Pulled shut by hand, this lever locks the folding joint of a drone arm through a strut that goes just past dead centre. From its pivot, x toward the knee, it turns on a 3.96 mm pin in a fixed lug 10 mm wide, and a 10 mm wide strut hangs on a second 3.96 mm pin at x = 74.2. Closed, it rests on an eye whose crown is at x = 28, 6.5 mm above the line of the pins. A 3.95 mm safety pin must pass through lever and strut at (39.2, 1.1), and through lever and lug at (9, 0) when the arm is folded. A spanner must reach the strut's nuts between x = 49 and 61. The pull between the pins is 700 N. Used with gloves, in rain; 600 a year.

The lever has to straddle both lug and strut, so it is a channel: 10.2 mm inside, 15.2 mm outside, with a 2.2 mm web that lands on the eye as the closed stop. I mill it from 7075-T6 and anodise it.

The cheeks are cut up to 1.5 mm above the pin line from x = 47 to 65, which opens the strut's nuts to a spanner. That makes the weakest section. It has 58 mm², with its centroid 6 mm above the pull, so 700 N gives about 90 MPa at the cheeks' lower edge. The alloy stands several times that.

The web runs on to a tail at x = 106, turned up by 3 mm for a gloved finger. Pin holes are 4.0 mm. The two safety-pin holes are 4.1 mm, so that the pin goes in by hand.

The model, in OpenSCAD:

```openscad
// Latch lever. About its pivot, x toward the knee. Closed, its web rests on the eye.

$fn = 96;
eps = 0.01;

HINGE_PLAY = 0.2;
LEVER_PIVOT = [0, 34];
KNEE = [74, 29];
STRUT_X = 28;
PAST_CENTRE = 1.5;
LEVER_L = norm(KNEE - LEVER_PIVOT);
LEVER_DROP = atan2(LEVER_PIVOT[1] - KNEE[1], KNEE[0] - LEVER_PIVOT[0]);
STRUT_PIVOT = [STRUT_X, LEVER_PIVOT[1] - STRUT_X * tan(LEVER_DROP) + PAST_CENTRE / cos(LEVER_DROP)];
STRUT_L = norm(KNEE - STRUT_PIVOT);
LUG_R = 5;
LUG_W = 10;
LEVER_W = 15.2;
LEVER_WEB = 2.2;
LEVER_NOSE = -12;
LEVER_TAIL = 106;
LEVER_ARCH = [47, 65, 1.5];
LATCH_HOLE = 4;
LOCK_ARM = 35;
LOCK_HOLE = 4.1;
LOCK_AT = [LEVER_L - LOCK_ARM, PAST_CENTRE * LOCK_ARM / STRUT_L];
STOW_ARM = 9;

web = LUG_R + PAST_CENTRE;
top = web + LEVER_WEB;
near = LEVER_ARCH[0];
far = LEVER_ARCH[1];
arch = LEVER_ARCH[2];

function unit(v) = v / norm(v);

// The arc of radius r that rounds corner p, between its neighbours before and after.
function rounded(before, p, after, r) =
    let (
        a = unit(before - p),
        b = unit(after - p),
        half = acos(a * b) / 2,
        start = p + a * (r / tan(half)),
        end = p + b * (r / tan(half)),
        centre = p + unit(a + b) * (r / sin(half)),
        from = atan2(start[1] - centre[1], start[0] - centre[0]),
        sweep = (180 - 2 * half) * sign(a[1] * b[0] - a[0] * b[1]),
        n = max(2, ceil($fn * abs(sweep) / 360))
    )
    concat(
        [start],
        [for (i = [1 : n - 1]) centre + r * [cos(from + sweep * i / n), sin(from + sweep * i / n)]],
        [end]
    );

// A face through corners (u, v, radius).
module outline(corners) {
    n = len(corners);
    xy = [for (c = corners) [c[0], c[1]]];
    polygon([
        for (i = [0 : n - 1])
            each rounded(xy[(i + n - 1) % n], xy[i], xy[(i + 1) % n], corners[i][2])
    ]);
}

// A hole across the lever, at (x, z).
module bore(at, d) {
    translate([at[0], 0, at[1]])
        rotate([90, 0, 0])
            cylinder(d = d, h = LEVER_W + 2 * eps, center = true);
}

module lever() {
    difference() {
        rotate([90, 0, 0])
            linear_extrude(height = LEVER_W, center = true)
                outline([
                    [LEVER_NOSE, top, 1],
                    [-LUG_R, -LUG_R, 4],
                    [near - 5, -LUG_R, 4],
                    [near, arch, 4],
                    [far, arch, 4],
                    [far + 5, -LUG_R, 4],
                    [LEVER_L + 5, -LUG_R, 4],
                    [LEVER_L + 11, web, 4],
                    [LEVER_TAIL - 8, web, 6],
                    [LEVER_TAIL, web + 3, 0.8],
                    [LEVER_TAIL - 1, top + 3, 0.8],
                    [LEVER_TAIL - 9, top, 4]
                ]);

        translate([LEVER_L / 2 - LEVER_TAIL, -(LUG_W + HINGE_PLAY) / 2, web - 20])
            cube([2 * LEVER_TAIL, LUG_W + HINGE_PLAY, 20]);

        for (x = [0, LEVER_L])
            bore([x, 0], LATCH_HOLE);
        for (at = [LOCK_AT, [STOW_ARM, 0]])
            bore(at, LOCK_HOLE);
    }
}

lever();
```
